We need the piece that holds eight wires in order and drives them into their terminals, 1,000,000 a year, V-0. Datum: centre of the jack's face, y rearward, z up.

The cable (jacket up to 6.35 mm) comes along the axis from behind. Wires measure 0.75 to 1.15 mm over the insulation. They must end along z, centred on y 20, across forks 0.4 mm thick at x ±1.35 and ±4.05, z ±5.7.

The forks stand in a block ending at y 22.6: two rows, z ±4.4 to ±7, with 1.1 mm wire slots. Between the rows is a well, x ±5.95, floor y 16.4. Slots through that floor, x 4.7 to 5.95, z ±2.95, hold two snap arms outside them that must not spring inward. Outside the rows, ribs begin at x ±5.5 above and ±6 below.

Two covers push forward at x 5.6 to 7 on each side, ending at y 24.8, with 200 N in all. It must not go on upside down.

A wire pushed only at its ends would sag at the fork, so two stuffers push each one, 0.8 mm apart astride the 0.4 mm fork. They are 0.9 mm wide and enter the 1.1 mm slots as far as y 20.5. Brackets inside and outside each row hold the wire in 0.7 mm notches, which pinch even 0.75 mm insulation.

The brackets also stiffen the 1.2 mm plate. Between the covers' push and the wires it bends with about 360 N·mm; beside the cable hole the bare plate would see 150 MPa. Four brackets, still 3.3 mm deep with the plate at the notches, bring that below 50 MPa, which PC V0 carries.

Two pointed guides find the well first and end up behind the snap arms, blocking them. The lower outer bracket reaches x ±5.9, so it can't pass the upper ribs if the cap is turned over.

The cable hole is 6.5 mm, with a half-round support behind. All openings lie along the mould's pull or open to it.

The model, in FreeCAD:

```python
"""Wire cap. Each wire bridges an inner and an outer bracket, and two stuffers push it home on both sides of its fork."""

import math

import FreeCAD as App
import Part
from FreeCAD import Vector

DRAFT = 0.5
WALL, PLAY, INSIDE_R = 1.1, 0.1, 0.25
FIT = 0.2  # between two mouldings, where a catch must still click in or a piece still slide
IDC_PITCH = 2.7
IDC_Z = 5.7
IDC_X = [(i - 1.5) * IDC_PITCH for i in range(4)]
IDC_PLACES = [(x, z) for z in (IDC_Z, -IDC_Z) for x in IDC_X]
BLOCK_X = 7.15
FLOOR_Y = 16.4
BLOCK_END = 22.6
ROW_T = 2.6
KEY_X = (5.5, 6)
ROW_Z = (IDC_Z - ROW_T / 2, IDC_Z + ROW_T / 2)
WIRE_D, WIRE_Y, WIRE_SLOT = 1, 20, 1.1  # insulated wire as it lies in the fork
ARM_T = 1.2
ARM_X, GUIDE_X = BLOCK_X - ARM_T, 4.7  # the cap's guides fill the room between these, and lock the arms
CAP_X, CAP_T, BRACKET_T, BRACKET_Y = 7, 1.2, 1.1, 19
CAP_Z = ROW_Z[1] + PLAY + BRACKET_T
CABLE_D, NOTCH_W, SUPPORT_L = 6.5, 0.7, 3  # passes a jacket of 6.35 (TIA-568), pinches wires from 0.75
STUFFER_GAP, GUIDE_END, GUIDE_Z = 0.8, 14.8, 2
PAD_X, PAD_Y, PAD_Z, PAD_R = 5.6, 24.8, 6, 3


def narrowing(length):
    """What the draft takes off each side over a length."""
    return length * math.tan(math.radians(DRAFT))


def peg(x, z, width, height, end_y):
    """A rectangular peg with draft, from the cap's plate to the front."""
    w, h, d = width / 2, height / 2, narrowing(BLOCK_END - end_y)
    return Part.makeWedge(
        x - w + d, end_y, z - h + d, z - h, x - w,
        x + w - d, BLOCK_END, z + h - d, z + h, x + w,
    )


def prism(corners, x, length):
    """A prism along X, from its corners in Y and Z."""
    points = [Vector(x, y, z) for y, z in corners]
    return Part.Face(Part.makePolygon([*points, points[0]])).extrude(Vector(length, 0, 0))


def edges_at(shape, y, direction):
    """The edges at a given Y that run in a direction."""
    return [
        e
        for e in shape.Edges
        if all(abs(v.Y - y) < 1e-5 for v in e.Vertexes)
        and e.tangentAt(e.FirstParameter).cross(direction).Length < 1e-5
    ]


def up_and_down(half):
    """The corners of an upper half, followed by their mirror image."""
    return [*half, *[(u, -v) for u, v in reversed(half)]]


inner, outer, back, seat = ROW_Z[0] - PLAY, ROW_Z[1] + PLAY, BLOCK_END + CAP_T, WIRE_Y + WIRE_D / 2

# two pointed guides find the block's well before the brackets do
guide_w = ARM_X - PLAY / 2 - GUIDE_X
guide_x = GUIDE_X + guide_w / 2
guide_outline = prism(
    up_and_down([(GUIDE_END, GUIDE_Z), (FLOOR_Y + FIT, GUIDE_Z), (BRACKET_Y - 0.5, inner), (BLOCK_END, inner)]),
    -CAP_X,
    2 * CAP_X,
)
cap = Part.makeBox(2 * CAP_X, CAP_T, 2 * CAP_Z, Vector(-CAP_X, BLOCK_END, -CAP_Z))
for x in (guide_x, -guide_x):
    guide = peg(x, 0, guide_w, 2 * inner, GUIDE_END).common(guide_outline)
    guide = guide.makeChamfer(INSIDE_R, edges_at(guide, GUIDE_END, Vector(0, 0, 1)))
    cap = cap.fuse(guide)

# the wide lower bracket can't pass the block's upper ribs
brackets = []
for s, key in zip((1, -1), KEY_X):
    brackets += [
        peg(0, s * (inner - BRACKET_T / 2), 2 * (GUIDE_X + FIT), BRACKET_T, BRACKET_Y),
        peg(0, s * (outer + BRACKET_T / 2), 2 * (key - PLAY), BRACKET_T, BRACKET_Y),
    ]
cap = cap.multiFuse(brackets).removeSplitter()

# stuffers, which enter the block's wire slots
stuffer_l = (ROW_T + BRACKET_T - STUFFER_GAP) / 2
stuffer_z = (STUFFER_GAP + stuffer_l) / 2
stuffers = [
    peg(x, z + s * stuffer_z, WIRE_SLOT - FIT, stuffer_l, seat)
    for x, z in IDC_PLACES
    for s in (1, -1)
]
cap = cap.multiFuse(stuffers).removeSplitter()

# notches pinch the insulation
notch_r = NOTCH_W / 2
mouth = (NOTCH_W + FIT) / math.sqrt(2)
notches = []
for x in IDC_X:
    left = Vector(x - notch_r, seat - notch_r, -CAP_Z)
    right = Vector(x + notch_r, seat - notch_r, -CAP_Z)
    sides = Part.makePolygon([
        left,
        Vector(x - notch_r, BRACKET_Y + mouth - notch_r, -CAP_Z),
        Vector(x - mouth, BRACKET_Y, -CAP_Z),
        Vector(x, BRACKET_Y - mouth, -CAP_Z),
        Vector(x + mouth, BRACKET_Y, -CAP_Z),
        Vector(x + notch_r, BRACKET_Y + mouth - notch_r, -CAP_Z),
        right,
    ])
    end = Part.Arc(right, Vector(x, seat, -CAP_Z), left).toShape()
    notches.append(Part.Face(Part.Wire([*sides.Edges, end])).extrude(Vector(0, 0, 2 * CAP_Z)))
cap = cap.cut(Part.makeCompound(notches)).removeSplitter()

# ribs on which the covers push
rib_corners = up_and_down([(back, CAP_Z), (PAD_Y, PAD_Z)])
for x in (PAD_X, -CAP_X):
    rib = prism(rib_corners, x, CAP_X - PAD_X)
    rib = rib.makeFillet(PAD_R, edges_at(rib, PAD_Y, Vector(1, 0, 0)))
    cap = cap.fuse(rib).removeSplitter()

# half-round cable support, with draft on its flat side too
support_r = CABLE_D / 2 + WALL
upper_half = prism(
    [
        (back, 0),
        (back + SUPPORT_L, -narrowing(SUPPORT_L)),
        (back + SUPPORT_L, CAP_Z),
        (back, CAP_Z),
    ],
    -CAP_X,
    2 * CAP_X,
)
support = Part.makeCone(
    support_r, support_r - narrowing(SUPPORT_L), SUPPORT_L, Vector(0, back, 0), Vector(0, 1, 0)
).cut(upper_half)
cable_l = CAP_T + SUPPORT_L
cable = Part.makeCone(
    CABLE_D / 2 - narrowing(cable_l), CABLE_D / 2, cable_l, Vector(0, BLOCK_END, 0), Vector(0, 1, 0)
)
cap = cap.fuse(support).removeSplitter().cut(cable).removeSplitter()

result = cap
Part.show(result)
```
